One side of the U-shaped bracket that carries a robot's hand: this side is driven by the last joint, and a matching side runs in a bearing.

Datum: that joint's axis, y, at the wrist's centre; z points to the hand.
- Drive hub: face at y 24.75, 31.4 mm across, six M3 threads on a 19 mm circle, the first at +z. Its dowels end flush.
- Hand's flange: side face also at y 24.75, from z 32 to 43, 24 mm wide, M3 threads at x ±8, z 37.
- Two fixed stops: stand beside the axis in this piece's plane. Their upper faces run from x ±9, z −14.0 to x ±18, z −13.6. The joint must land flat on them at 90.5° each way.

Peak torque is 12 N m. Heads may not stand proud, as the wrist is open to the user's hands. 1,000 a year.

Hub and flange lie in one plane, so the piece can be a flat plate, milled from 3 mm 6061 with no bend. Eight countersunk M3 holes hold it, and the heads end flush. At 3 mm the cones leave 1.3 mm of straight hole beneath them. The six hub screws share 12 N m on a 9.5 mm radius, 210 N each.

The stops set the outline. Each long edge runs from x 14.5 at the axis to x 12 at z 43. Turned by 90.5°, that slope matches the stop's face, so the plate lands on a flat and not on a corner.

Round the axis the plate is a 29 mm disc. The stops' nearest corners lie 16.7 mm out, so the disc passes them by about 2 mm at every angle. At the hand's end the plate is as wide as the flange, with its corners rounded by 3 mm.

The part in CadQuery (millimetres):

```python
"""Tool drive plate."""

import cadquery as cq

TOOL_FACE = 43
CLEARANCE = 3.4
SUNK_HEAD = 2.24  # ISO 10642: head diameter over thread diameter

SMALL_LENGTH = 45.5
SMALL_OUT = 19
CAP_LENGTH = 3.5
WRIST_HALF = (SMALL_LENGTH + CAP_LENGTH + 0.5) / 2

TOOL_PLATE_T, TOOL_PLATE_D, TOOL_EAR, TOOL_SCREWS = 3, 29, 12, [(-8, 37), (8, 37)]
TOOL_FLANK = [(TOOL_PLATE_D / 2 - 0.02, 0), (TOOL_EAR, TOOL_FACE)]

ear = (
    cq.Workplane("XZ", origin=(0, WRIST_HALF, 0))
    .polyline([*TOOL_FLANK, *((-x, z) for x, z in reversed(TOOL_FLANK))])
    .close()
    .extrude(-TOOL_PLATE_T)
    .edges("|Y")
    .edges(">Z")
    .fillet(3)
)

plate = (
    cq.Workplane("XZ", origin=(0, WRIST_HALF, 0))
    .circle(TOOL_PLATE_D / 2)
    .extrude(-TOOL_PLATE_T)
    .union(ear)
)

# outer face, with local x along z and local y along x
face = cq.Plane(origin=(0, WRIST_HALF + TOOL_PLATE_T, 0), xDir=(0, 0, 1), normal=(0, 1, 0))

result = (
    plate.copyWorkplane(cq.Workplane(face))
    .polarArray(SMALL_OUT / 2, 0, 360, 6)
    .cskHole(CLEARANCE, round(SUNK_HEAD * 3, 2), 90)
    .copyWorkplane(cq.Workplane(face))
    .pushPoints([(z, x) for x, z in TOOL_SCREWS])
    .cskHole(CLEARANCE, round(SUNK_HEAD * 3, 2), 90)
)
```
